- Hangs a carton clamp's sliding jaw from its linear guides; two share the work.
- Datum: inner face of the jaw plate (y = 0) and underside of the guide carriages (z = 0).
- Above: two size 20 carriages in a row along y, centred at y = 62 and 142, each with four M5 holes, 32 x 36 mm apart.
- Jaw plate: six M8 screws from behind, at x = ±35 and z = −30, −69 and −90.
- Every grip pulls with 1,155 N per saddle, and the cartons push back 251 mm below the cylinder: 290 N m, several million times.
- The cartons' tops come up to z = −110; stay above that.
- The jaw must stay square to its travel.
- 400 a year.

The part has to turn a corner without giving way, millions of times. Heavy extruded angle, 180 x 100 x 25 mm in 6061-T6, already has the shape, with a 12 mm radius in the root. I saw off 120 mm, mill both outer faces as set out below, then drill and tap. A welded bracket would put its weld exactly where the bending is greatest.

Across the first row of carriage holes, 109 mm of width is left: 290,000 / (109 × 24² / 6) = 28 MPa, and I estimate 41 MPa in the root. Both are low enough for aluminium under endless repetition.

The long leg takes the screws of both carriages. At 80 mm apart they take the moment as 3.6 kN up and down, where a single carriage would have to twist. The short leg ends at 99 mm, above the cartons. The threads for the jaw's screws are 15 mm long in its 23 mm.

Left as extruded, the outer faces wouldn't keep the jaw square. Such an angle may be 1° out of square: 7 mm at the jaw's lower edge, 408 mm down. Two carriages screwed to a leg that isn't flat would also bind on their rail. So I mill both outer faces flat, and square to each other within 0.05 mm over the short leg, which is 0.2 mm at the jaw's lower edge. That takes 1 mm off the long leg, and up to 2 mm off the short one, which is drawn at its thinnest. All holes are measured from the milled faces. The M5 x 30 carriage screws each get a 1 mm washer, or they would touch bottom in the carriages' 6 mm holes.

The model, in build123d:

```python
"""Saddle."""

import math
from collections import namedtuple
from functools import cache
from build123d import *

STOCK = 4  # left on a casting where it is machined
PITCH = {3: 0.5, 4: 0.7, 5: 0.8, 6: 1, 8: 1.25, 10: 1.5, 12: 1.75, 16: 2, 20: 2.5, 24: 3}  # ISO 261, coarse
CLEARANCE = {3: 3.4, 4: 4.5, 5: 5.5, 6: 6.6, 8: 9, 10: 11, 12: 13.5, 16: 17.5, 20: 22, 24: 26}  # ISO 273, medium
Seat = namedtuple("Seat", "name at d depth core lead over", defaults=(0, 0, 0, STOCK))
Holes = namedtuple("Holes", "name places d depth through tap sink ream", defaults=(True, None, None, False))


def up(x=0, y=0, z=0):
    return Pos(x, y, z)


def right(x=0, y=0, z=0):
    return Pos(x, y, z) * Rot(90, 0, 0)


def row(pitch, count):
    return [(k - (count - 1) / 2) * pitch for k in range(count)]


def grid(at, x_pitch, y_pitch, x_count=2, y_count=2):
    return [at * Pos(x, y) for x in row(x_pitch, x_count) for y in row(y_pitch, y_count)]


def clear(name, places, thread, depth, sink=None):
    return Holes(name, places, CLEARANCE[thread], depth, sink=sink)


def tapped(name, places, thread, length, through=False, pitch=None):
    pitch = pitch or PITCH[thread]
    return Holes(name, places, round(thread - pitch, 1), length if through else length + 3 * pitch, through, (thread, pitch, length))


PROFILE = (80, 40)
LONG_Y = 164
LONG_TOP = -118
CROSS_TOP, FIXED_Y = LONG_TOP - PROFILE[1], LONG_Y + PROFILE[0] / 2
CROSS_LOW = CROSS_TOP - PROFILE[1]
SQUEEZE_STROKE = 160
SQUEEZE_BODY = 266
SQUEEZE_NOSE = 37
ROD_FLANGE = (42, 4)
JAW_IN = FIXED_Y - SQUEEZE_BODY - SQUEEZE_NOSE - SQUEEZE_STROKE - ROD_FLANGE[1]
CARRIAGE, CARRIAGE_SCREWS, CARRIAGE_Y = (77.5, 44, 30), (36, 32), (-201, -121)  # two on each rail take the jaw's moment
# Angle 180 x 100 x 25, its outer faces milled flat and square: 1 off the long leg, up to 2 off the short one
SADDLE, SADDLE_WALL, SADDLE_ROOT, SADDLE_LENGTH = (178, 99), 24, 12, 120
SADDLE_SHORT_WALL = 23  # the short leg at its thinnest
SADDLE_SECTION = [(0, 0, 0), (0, -SADDLE[1], 0), (SADDLE_SHORT_WALL, -SADDLE[1], 0), (SADDLE_SHORT_WALL, -SADDLE_WALL, SADDLE_ROOT),
                  (SADDLE[0], -SADDLE_WALL, 0), (SADDLE[0], 0, 0)]
SADDLE_TOP = CROSS_LOW - CARRIAGE[2]
SADDLE_SCREWS = [(x, z) for x in row(70, 2) for z in (-258, -297, -318)]
SADDLE_HOLES = [clear("carriage screws", [at for y in CARRIAGE_Y for at in grid(up(0, y - JAW_IN), *CARRIAGE_SCREWS[::-1])], 5, SADDLE_WALL),
                tapped("plate screws", [right(x, 0, z - SADDLE_TOP) for x, z in SADDLE_SCREWS], 8, 15)]


def outline(corners):
    """A face through corners (x, y, radius)."""
    runs = []
    for before, (x, y, radius), after in zip([corners[-1], *corners], corners, [*corners[1:], corners[0]]):
        corner = Vector(x, y)
        back, on = (Vector(*before[:2]) - corner).normalized(), (Vector(*after[:2]) - corner).normalized()
        half = math.radians(back.get_angle(on)) / 2
        crown = corner + (back + on).normalized() * (radius / math.sin(half) - radius) if radius else None
        runs.append((corner + back * radius / math.tan(half), crown, corner + on * radius / math.tan(half)))
    edges = []
    for (start, crown, end), following in zip(runs, [*runs[1:], runs[0]]):
        if crown is not None:
            edges.append(Edge.make_three_point_arc(start, crown, end))
        edges.append(Edge.make_line(end, following[0]))
    face = Face(Wire(edges))
    return face if face.normal_at().Z > 0 else -face


def spun(corners):
    """Half a section (radius, z, corner radius) turned about z."""
    with BuildPart() as part:
        with BuildSketch(Plane.XZ):
            add(outline(corners))
        revolve(axis=Axis.Z)
    return part.part


def turned(outside, inside=None):
    """A round piece from its outside and its bore, each (diameter, z) from the bottom up."""
    inside = inside or [(0, outside[0][1]), (0, outside[-1][1])]
    return spun([(d / 2, z, 0) for d, z in [*outside, *inside[::-1]]])


def machine(cuts):
    """Cuts seats and holes into the part that is being built."""
    tools = []
    for cut in cuts:
        if isinstance(cut, Seat):
            mouth = [(cut.d, -cut.lead), (cut.d + 2 * cut.lead, 0), (cut.d + 2 * cut.lead, cut.over + 0.5)] if cut.lead else [(cut.d, cut.over + 0.5)]
            places, tool = [cut.at], turned([(cut.d, -cut.depth), *mouth])
        else:
            depth = cut.depth + cut.through
            steps = [(cut.tap[0] if cut.tap and cut.through else cut.d, depth)]
            steps += [(cut.tap[0], cut.tap[2])] if cut.tap and not cut.through else []
            steps += [cut.sink] if cut.sink else []
            ends = [-deep for _, deep in steps[1:]] + [0.5]
            places, tool = cut.places, turned([point for (d, deep), end in zip(steps, ends) for point in ((d, -deep), (d, end))])
        tools += [at * tool.solid() for at in places]
    add(tools, mode=Mode.SUBTRACT)


@cache
def make_saddle():
    with BuildPart() as saddle:
        with BuildSketch(Plane.YZ):
            add(outline(SADDLE_SECTION))
        extrude(amount=SADDLE_LENGTH / 2, both=True)
        machine(SADDLE_HOLES)
    return saddle.part


result = make_saddle()
```
